- End plate of a welded steel bogie. It carries one driven wheel's hub on its outer face and the gearmotor on its inner face.
- Datum: the wheel axis.
- Hub: flange 138 across, spigot 92 across and 9.5 long that enters the plate. Four M10 screws on a 118 circle, at 45° to the vertical, pass through into the gearmotor, whose flange is also 138 across.
- The spigot's end must not touch the gearmotor's flange.
- Two cross beams, 10 thick, butt against the inner face. Their outer faces are 82 before and behind the axis; they reach from 60 below it to 67 above.
- Loads: 1,420 N on the wheel, and a peak drive torque of 189 N m.
- Wet, gritty road; the road is 150 below the axis.
- 80 a year.

Hub and gearmotor clamp this plate between them, so it must be flat and slightly thicker than the spigot is long. A 10 mm plate leaves 0.5 mm ahead of the 9.5 mm spigot.

S235 suits the welded bogie, and the laser cuts outline, centre hole and screw holes together. The spigot centres the hub in a hole of 92.4 mm. The screws have 11 mm holes and clamp by friction: 189 N m on a radius of 59 mm is 800 N for each of the four.

The plate is 150 mm high, which leaves 6 mm around the 138 mm flange at top and bottom. It stands 15 mm below the beams and 8 mm above them, which gives the fillet welds across the beams' upper and lower edges a ledge. The long outer seams get one too: the plate is 180 mm long and stands 8 mm beyond the beams' outer faces. At 164 mm it would end flush with them and leave no corner for a fillet, and the beams' ends would need a 5 mm bevel before welding. Inside, the gearmotor's flange ends 3 mm from the beams, and a 5 mm fillet would hold it off the plate; the inner seams stay unwelded for 25 mm above and below the axis, and beyond that the round flange clears the fillet by at least 2.5 mm. The corners are rounded by 3 mm, and the welded bogie is powder-coated, with both faces of the plate masked under the 138 mm flanges: a coat there would creep and slacken the screws. The model is of the plate alone; the gaps in the inner seams and the masking are notes in its program.

CAD program (FreeCAD, mm):

```python
"""Bogie cheek. x runs fore and aft and y up from the road, so the wheel axis is at y = 150; z = 0 on the inner face."""

from math import cos, radians, sin

import FreeCAD as App
import Part
from FreeCAD import Vector


def circle_of(count, diameter, start=0):
    turns = [radians(start + 360 * k / count) for k in range(count)]
    return [(diameter / 2 * cos(a), diameter / 2 * sin(a)) for a in turns]


def about(centre, spots):
    return [(centre[0] + u, centre[1] + v) for u, v in spots]


CLEAR = {3: 3.4, 4: 4.5, 5: 5.5, 6: 6.6, 8: 9, 10: 11, 12: 13.5}  # ISO 273, medium
WHEEL_D = 300
AXLE_Z = WHEEL_D / 2
PLATE = 10
HUB_PILOT = 92
HUB_BOLTS = circle_of(4, 118, 45)
BEAM_Y = 72
LEDGE = 8  # beyond the beams' outer faces, for the fillets of the long outer seams
CHEEK_TOP = 225


def rectangle(u0, u1, v0, v1, z0, z1, radius):
    """A plate with rounded corners, from z0 to z1."""
    plate = Part.makeBox(u1 - u0, v1 - v0, z1 - z0, Vector(u0, v0, z0))
    corners = [e for e in plate.Edges if e.BoundBox.ZLength > (z1 - z0) / 2]
    return plate.makeFillet(radius, corners)


def holes(spots, diameter, reach=25):
    """Through holes, which reach so far to both sides of a plane."""
    return [Part.makeCylinder(diameter / 2, 2 * reach, Vector(u, v, -reach)) for u, v in spots]


def make_bogie_cheek():
    # The inner seams stay unwelded for 25 above and below the axis; both faces are masked from powder under the 138 flanges
    cheek = rectangle(-BEAM_Y - PLATE - LEDGE, BEAM_Y + PLATE + LEDGE, 2 * AXLE_Z - CHEEK_TOP, CHEEK_TOP, 0, PLATE, 3)
    cheek = cheek.cut(holes([(0, AXLE_Z)], HUB_PILOT + 0.4))
    return cheek.cut(holes(about((0, AXLE_Z), HUB_BOLTS), CLEAR[10]))


result = make_bogie_cheek()
Part.show(result)
```
